Behind the pins of a moulded 32 A mains plug, liquid epoxy is poured round the crimps and wires. This part contains it while it cures, with the plug standing upright. Afterwards a soft TPU grip is injected over the part under pressure. 30,000 a year.

Datum: the rear end of the shroud's spigot, on the plug's axis, z toward the cable. The spigot is 52.8 mm outside; its bore is 49 mm for the last 3 mm. Three crimp barrels, 6 mm across on a 25 mm circle, reach z = 4. From there 4.8 mm wires run together into a 16 mm jacket, which begins at z = 36. The epoxy must cover 9 mm of that jacket.

The grip's outside limits the room to 58 mm across at z = 3, 50 at 16, 52 at 27, 42 at 37 and 30 at 45; leave at least 2.5 mm for the TPU. The part lies close to live wires and must not feed a flame.

This is a cup without a bottom: the shroud closes its wide end, and the epoxy goes in at the narrow one. I mould it in flame-retardant PA6, which stands the heat when the grip is injected.

At the foot, a lip 48.8 mm across enters the spigot's 49 mm bore and centres the cup. It is 2.5 mm long in a 3 mm recess, so the shoulder seats on the spigot's end first. Everything is round, so the cup can be fitted at any angle.

Left loose, the cup would float and leak. Filled to the mouth, epoxy of 1.1 g/cm³ pushes up on the leaning walls and the lip's end with about 0.4 N (36 cm³ x 1.1 g/cm³ = 40 g), while the cup weighs only 0.13 N (11.7 cm³, 14 g). So a fork in the potting fixture presses on the mouth's rim with at least 2 N until the epoxy has set. Its slot is 22 mm wide, which clears the jacket and leaves the whole 21 mm mouth open to pour.

The sides narrow from 51.4 mm to 25 mm, following the wires as they run together and leaving room for the grip. The mouth is at z = 45, which gives the 9 mm of covered jacket when it is filled level. Its 21 mm bore leaves 2.5 mm round the jacket to pour through.

Most of the wall is only about 2 mm thick, because cured epoxy backs it when the TPU presses on it. Inside and outside both narrow toward the mouth, so a mould without slides is enough.

The model, in CadQuery:

```python
"""Plug core. A cup for the potting, which is poured in beside the jacket.
A fork in the potting fixture presses on its rim until the epoxy has set.

z = 63 here is the brief's z = 0, the rear end of the spigot.
"""

import cadquery as cq

SPIGOT_IN = 24.5
SPIGOT_TOP = 63
CORE_TOP = 108
CORE = [(25.7, SPIGOT_TOP), (24.4, 67), (22.3, 80), (21, 90), (12.7, 104), (12.5, CORE_TOP)]
CORE_LIP = [(SPIGOT_IN - 0.1, SPIGOT_TOP - 2.5), (SPIGOT_IN - 1.7, SPIGOT_TOP - 2.5)]
CORE_INSIDE = [*CORE_LIP, *[(r - 2, z) for r, z in CORE[1:]]]


def turn(*profile):
    """A body of revolution about z from (radius, z) corners."""
    return cq.Workplane("XZ").polyline(profile).close().revolve(360, (0, 0), (0, 1))


core = turn((CORE_LIP[0][0], SPIGOT_TOP), *CORE, *CORE_INSIDE[::-1])

result = core
```
